- Caps the top of a screen's pole and carries one side of the rail from which the film hangs.
- Datum: the top end of the pole's tube, on its axis; positive up and to the front.
- Tube: 15 mm outside, 13 mm bore.
- Rail: lifts on and off by hand. Its underside is at +2.3 and has a groove 2.8 mm wide and 6 mm deep along the rail, centred 13.9 mm in front of the axis.
- Film: 0.4 mm thick, hangs from the rail and passes in front of this part, its middle 16.5 mm in front of the axis.
- Load: 60 N down along the film, almost upright, which the rail passes on through that groove. The user may also grip here to twist the pole's lock with 1 N m.
- Lowest setting: this part comes down on a flange 19 mm across, whose top is then at −12.
- Behind the tube nothing limits the room.
- Visible, touched daily, indoors. Needed: 20,000 a year, two per product.

The rail hangs 13.9 mm in front of the tube, so the part is a small bracket as well as a cap. I mould it in ABS as a hollow block, 20 mm wide, 26 mm deep and 14 mm high, with 2 mm walls. ABS glues well and has a clean surface.

The load bends the roof in front of the tube. It pulls along the film, 9 mm ahead of the tube's face: 60 N × 9 mm on a 20 × 2 mm section is about 40 MPa if the roof worked alone, which is about all that ABS bears. The side walls turn it into a box 14 mm high and bring that well down, to about 3 MPa in that section. They also reach to −12, where their lower rim lands on the flange.

A tongue 16 mm long and 2.4 mm thick stands up into the groove with 0.4 mm of play. It is 6.3 mm high, so the rail rests on the tongue and clears the block by 0.3 mm.

A hollow stem, 12.8 mm in diameter and 16 mm long, is glued into the tube. Twisting with 1 N m puts only about 0.25 MPa on the glue.

CAD program (CadQuery, mm):

```python
"""Hook. Caps the sliding tube; its tongue enters the rail's groove. z = 0 is its underside, 12 mm below the tube's top end; its front faces -y."""

from math import radians, tan
import cadquery as cq

DRAFT = 1
BORE_DRAFT = 0.6
SLIP_PLAY = 0.4
GLUE_PLAY = 0.2
BODY_WALL = 2.3
FLOOR_Z = 11
POLE_Y = 58
SLIDER_D = 15
TUBE_WALL = 1
TUBE_L = 852
DRAWN_OUT = 68
COLLAR_H = 1.5
BUSH_H = 2.5
HOOK_W, HOOK_FRONT, HOOK_H, HOOK_WALL, TONGUE_W = 20, 16, 14, 2, 16
SHOE_T = 2
STEM_L = 16
LOWER_Z = FLOOR_Z + BODY_WALL + SHOE_T
JOINT_Z = LOWER_Z + TUBE_L
UPPER_Z = JOINT_Z + COLLAR_H
MOUTH_Z = UPPER_Z + TUBE_L
HOOK_Z = MOUTH_Z + BUSH_H + DRAWN_OUT
FILM_T = 0.4
RAIL_WALL = 1
GROOVE_W = 2.8
GROOVE_H = 6
GROOVE_Y = FILM_T / 2 + RAIL_WALL + GROOVE_W / 2
RAIL_Y, RAIL_Z = POLE_Y - HOOK_FRONT - 0.5, HOOK_Z + HOOK_H + 0.3


def lean(height, draft=DRAFT):
    return height * tan(radians(draft))


def turned(corners):
    """A solid of revolution about z from corners (r, z)."""
    return cq.Workplane("XZ").polyline(corners).close().revolve(360, (0, 0, 0), (0, 1, 0))


def stem(bore, length):
    """A hollow stem from z = 0 that slips into a tube, to be glued."""
    r, slope = (bore - GLUE_PLAY) / 2, lean(length, BORE_DRAFT)
    return turned([(r - 1.8, 0), (r, 0), (r - slope, length), (r - 1.8 + slope, length)])


def hook_block(inset):
    half = HOOK_W / 2 - inset
    front = inset - HOOK_FRONT
    outline = (
        cq.Sketch()
        .polygon([(-half, front), (half, front), (half, half), (-half, half), (-half, front)])
        .vertices("<Y")
        .fillet(2.5 - inset)
        .reset()
        .vertices(">Y")
        .fillet(6 - inset)
        .reset()
    )
    return cq.Workplane("XY").placeSketch(outline).extrude(HOOK_H - inset, taper=DRAFT)


roof = HOOK_H - HOOK_WALL
tongue = (
    cq.Workplane("XY", origin=(0, RAIL_Y - POLE_Y + GROOVE_Y, HOOK_H))
    .placeSketch(cq.Sketch().rect(TONGUE_W, GROOVE_W - SLIP_PLAY).vertices().fillet(0.8).reset())
    .extrude(RAIL_Z + GROOVE_H - HOOK_Z - HOOK_H, taper=BORE_DRAFT)
)
hook = (
    hook_block(0)
    .faces(">Z")
    .edges()
    .fillet(0.6)
    .cut(hook_block(HOOK_WALL))
    .union(
        stem(SLIDER_D - 2 * TUBE_WALL, STEM_L)
        .rotate((0, 0, 0), (1, 0, 0), 180)
        .translate((0, 0, roof))
    )
    .union(tongue)
    .faces(">Z")
    .edges()
    .chamfer(0.5)
)

result = hook
```
